- Fixed axle of a free roller, held between two ears of a support.
- Datum: the roller's middle.
- Two 698 bearings, bore 8 mm, from 19 to 25 mm on each side. Their inner rings slide on.
- Ears with 8 mm holes, from 25.15 to 29.75 mm on each side.
- Must go in from one side once the roller is in place, stay in by itself, and come out again for a new roller.
- Room: neighbouring hollow rollers turn round both ends. Stay within 33 mm of the middle and 10 mm diameter; up to 31.5 mm out, 12 mm diameter is free.
- Load: 883 N on the roller. With the load at the roller's end, one bearing takes about 850 N.
- Wet floors.
- 12,000 a year.

The pin is a plain turned part in 42CrMo4, blackened, with a head at one end and a groove for a 6 mm E-clip at the other. The clip comes off with a screwdriver, so a roller can be changed without pressing anything. Blackening alone does not keep rust off on wet floors, and a rusted pin would stick in its bearings and ears. It is therefore coated all over with water-resistant grease when it goes in, and again at each change of roller.

The diameter is 7.98 mm, so the bearings slide on. With the load at the roller's end, the nearer ear takes about 770 N, 5.5 mm from the bearing's middle. The bending stress is 770 x 5.5 / 50 mm³ = 85 MPa, well within the steel.

The head is 10 mm across and 1.5 mm thick. From head to groove there are 60 mm for ears that measure 59.5 mm, so the clip always goes in. Another 1.5 mm of pin backs the groove. The tip ends 32.5 mm from the middle, inside the room that the neighbouring rollers leave.

CAD program (CadQuery, mm):

```python
"""Roller pin."""

import cadquery as cq

LEAD = 0.5  # lead-in chamfers
SLIP = 0.02  # under inner rings that slide on; the pin goes in with water-resistant grease, against rust
BEARINGS = {"6001": (12, 28, 8), "6003": (17, 35, 10), "698": (8, 19, 6), "6801": (12, 21, 5), "6803": (17, 26, 5), "6903": (17, 30, 7)}
SMALL_BARREL_BEARING = BEARINGS["698"]
EARS_W, PIN_GRIP, PIN_HEAD_D, PIN_END, PIN_HOLE = 59.5, 60, 10, 1.5, SMALL_BARREL_BEARING[0]
E_CLIP, E_CLIP_SLOT = (6, 12, 0.7), 0.75  # DIN 6799: groove, outside, thickness

r, head, groove = (PIN_HOLE - SLIP) / 2, -EARS_W / 2, PIN_GRIP - EARS_W / 2
tip = groove + E_CLIP_SLOT + PIN_END
pin = (
    cq.Workplane("XZ")
    .polyline([
        (0, head - PIN_END), (PIN_HEAD_D / 2, head - PIN_END), (PIN_HEAD_D / 2, head), (r, head),
        (r, groove), (E_CLIP[0] / 2, groove), (E_CLIP[0] / 2, groove + E_CLIP_SLOT), (r, groove + E_CLIP_SLOT),
        (r, tip - LEAD), (r - LEAD, tip), (0, tip),
    ])
    .close()
    .revolve(360, (0, 0), (0, 1))
)

result = pin
```
